Some opponents are too low for the arms of our fighting robot's rotor. Two of the arms need a tooth that hangs down and reaches out to hit them.

Datum: the rotor's upright axis, at the level of the arm's underside. The arm is a flat bar of hardenable alloy steel, 62 mm wide and 16 mm thick, that ends at radius 625. Two countersunk M12 screws, 40 mm long, come down through it at radius 557, 15 mm either side of its middle. The striking end belongs at radius 710, centred 137 mm below the datum. Stay above 165 mm down, because the robot's own wedge passes underneath.

The rotor does 600 rpm. A full bite may bend the tooth, but it must never come off. We fit two, and they must match in mass.

An L of flat bar does this in one piece: straight down at radius 557, then out to 710. It is 42CrMo4, 62 by 20 mm, as wide as the arm. It is bent soft to a 30 mm inside radius, so that no sharp corner starts a crack.

At speed it pulls on itself. About 2.6 kg at radius 600 mm makes 2.6 × 0.6 × 62.8² = 6.2 kN, acting some 100 mm below the joint. That is 0.63 kN m at the root, and over 3.9 cm³ about 160 MPa.

I weld it to the arm front and back, with preheat, then quench and temper the two as one to 44 HRC, so that no soft zone is left beside the weld. Two M12 threads, 27 mm deep, run down into its upper end. Their screws keep the tooth on if a weld cracks. The underside ends 147 mm below the arm, clear of the wedge.

The part in build123d (millimetres):

```python
"""Low tooth. Fillet welded under the bar, front and back; its two screws keep it on should a weld crack.

Drawn with x outward from the rotor's axis and z = 0 at the arm's upper face, 16 mm above the datum.
ROTOR_TOP and TOOTH_Z are heights above the floor.
"""

from build123d import *

ROTOR_TOP = 260
ARM_W, ARM_T = 62, 16
TOOTH_AT, TOOTH_T, TOOTH_Z, TOOTH_TIP, TOOTH_R = 557, 20, 107, 710, 40
ARM_SCREW_Y = 15
PITCH = {4: 0.7, 5: 0.8, 6: 1, 8: 1.25, 10: 1.5, 12: 1.75, 16: 2}
TAP_DRILL = {4: 3.3, 5: 4.2, 6: 5, 8: 6.8, 10: 8.5, 12: 10.2, 16: 14}
UNDER = (Align.CENTER, Align.CENTER, Align.MAX)
SIDES = (1, -1)


def drill(places, d, depth):
    """Flat-bottomed holes down the z axis of each place."""
    with Locations(*places):
        Cylinder(d / 2, depth, align=UNDER, mode=Mode.SUBTRACT)


def tap_blind(places, d, depth):
    """Blind threads, with the core hole two pitches deeper."""
    drill(places, d, depth)
    drill(places, TAP_DRILL[d], depth + 2 * PITCH[d])


def strip(plane, points, thickness, radius):
    """The section of a bent strip: points are the corners of its outside, all turning left; radius is the inside radius."""
    ways = [(Vector(b) - Vector(a)).normalized() for a, b in zip(points, points[1:])]
    lefts = [Vector(-w.Y, w.X) for w in ways]
    inside = [Vector(p) + (a + b) * (thickness / (1 + a.dot(b))) for p, a, b in zip(points, lefts[:1] + lefts, lefts + lefts[-1:])]
    with BuildSketch(plane) as sketch:
        with BuildLine():
            FilletPolyline(*points, radius=radius + thickness)
            FilletPolyline(*inside, radius=radius)
            Line(points[0], inside[0])
            Line(points[-1], inside[-1])
        make_face()
    return sketch.sketch


TOOTH_TAP = 27

back, low = TOOTH_AT - TOOTH_T / 2, TOOTH_Z - TOOTH_T / 2 - ROTOR_TOP
with BuildPart() as part:
    extrude(strip(Plane.XZ, [(back, -ARM_T), (back, low), (TOOTH_TIP, low)], TOOTH_T, TOOTH_R - TOOTH_T / 2), amount=ARM_W / 2, both=True)
    tap_blind([(TOOTH_AT, s * ARM_SCREW_Y, -ARM_T) for s in SIDES], 12, TOOTH_TAP)

result = part.part
```
